This is the lowest of nine cooling fins on a vertical pump body. Each sheds about 28 W into air that blows from front to back.

Measure from the body's axis and from this fin's top face. The body's seat is 56.6 mm across and ends in a shoulder 4.2 mm below the top face. The next fin stands on this one by four tabs, 5 mm wide and 1.2 mm thick. Their outer faces are 40 mm left and right of the axis, they are centred 33 mm in front and behind, and they end 3.2 mm below the top face. A 22 mm arm runs out to the right with its axis 16.8 mm down, to a vessel whose near side is 49.8 mm out.

On the left, 24.5 mm in front of the axis, a 4 mm sleeved cable passes from outside to under the fin. A push-on clip for 1 to 1.5 mm sheet holds it at the edge. We use 1,500 a year, and the budget for large tools is spent.

Copper 1.2 mm thick carries the heat outwards with little loss: 28 W to the edge costs about 4 K, where mild steel would cost over 30 K. It also stands a brazing furnace, and it suits the edge clip.

Without a die, the blank is punched on a turret and folded on a press brake. One special tool draws the collar, which is 3 mm high, sits on the shoulder and gives the braze more length than a bare edge. The 56.7 mm bore leaves 0.05 mm a side.

The plate is 80 mm square, with its left and right sides folded down 8.4 mm along the air stream for more surface. Four slots, 5.4 mm wide and 3.2 mm deep, take the upper fin's tabs. On the right a 17 mm gap clears the arm, whose top is only 5.8 mm down and would meet the fold. On the left an 8 mm notch, 6.5 mm deep, lets the cable through. Four short toes turn inwards at 45° below the sides.

The part in build123d (millimetres):

```python
"""Bottom fin."""

from build123d import *

SLIP = 0.1
FIN_SEAT = 56.6
FIN_W, FIN_T, FIN_SIDE = 80, 1.21, 8.4
FIN_PITCH = 8.9
FIN_BORE, COLLAR_H = FIN_SEAT + SLIP, 3
TAB_Y, TAB_W, SLOT_W, SLOT_DEEP = 33, 5, 5.4, 3.2
TOE_L, TOE_ANGLE = 7, 45
NOTCH_Y, NOTCH_W, NOTCH_DEEP = -24.5, 8, 6.5
RELIEF_W, RELIEF_DEEP = 17, 4
DOWN = (Align.CENTER, Align.CENTER, Align.MAX)


def fin(tab_end):
    """A plate with a drawn collar and two folded sides, whose tabs reach tab_end below the top face."""
    with BuildPart() as plate:
        with BuildSketch(Plane.XZ):
            RectangleRounded(FIN_W, FIN_W, 2 * FIN_T, align=(Align.CENTER, Align.MAX))
            with Locations((0, -FIN_T)):
                RectangleRounded(FIN_W - 2 * FIN_T, FIN_W, FIN_T, align=(Align.CENTER, Align.MAX), mode=Mode.SUBTRACT)
        extrude(amount=FIN_W / 2, both=True)
        with BuildSketch(Plane.YZ):
            Rectangle(FIN_W, 2 * FIN_SIDE)
            with GridLocations(2 * TAB_Y, 0, 2, 1):
                Rectangle(TAB_W, 2 * tab_end)
        extrude(amount=FIN_W, both=True, mode=Mode.INTERSECT)
        with GridLocations(FIN_W, 2 * TAB_Y, 2, 2):
            Box(2 * SLOT_DEEP, SLOT_W, 2 * SLOT_DEEP, mode=Mode.SUBTRACT)
        with BuildSketch():
            with Locations((-FIN_W / 2, NOTCH_Y)):
                SlotOverall(2 * NOTCH_DEEP, NOTCH_W)  # lets the cable through
            with Locations((FIN_W / 2, 0)):
                RectangleRounded(2 * RELIEF_DEEP, RELIEF_W, FIN_T)  # clears the side arm
        extrude(amount=-FIN_PITCH, mode=Mode.SUBTRACT)
        Cylinder((FIN_BORE + FIN_T) / 2, FIN_T + COLLAR_H, align=DOWN)
        Hole(FIN_BORE / 2)
    return plate.part


with BuildPart() as toe:  # a spacing tab, bent inward as no fin lies below
    with BuildSketch(Plane.XZ.offset(TAB_Y)):
        with BuildLine():
            bend = CenterArc((FIN_W / 2 - 2 * FIN_T, -FIN_PITCH), 1.5 * FIN_T, 0, -TOE_ANGLE)
            Line(bend @ 1, bend @ 1 + (bend % 1) * TOE_L)
        trace(line_width=FIN_T)
    extrude(amount=TAB_W / 2, both=True)
with BuildPart() as plate:
    add(fin(FIN_PITCH))
    with Locations([Rot(0, 0, a) * Pos(0, y) for a in (0, 180) for y in (0, 2 * TAB_Y)]):
        add(toe.part)

result = plate.part
```
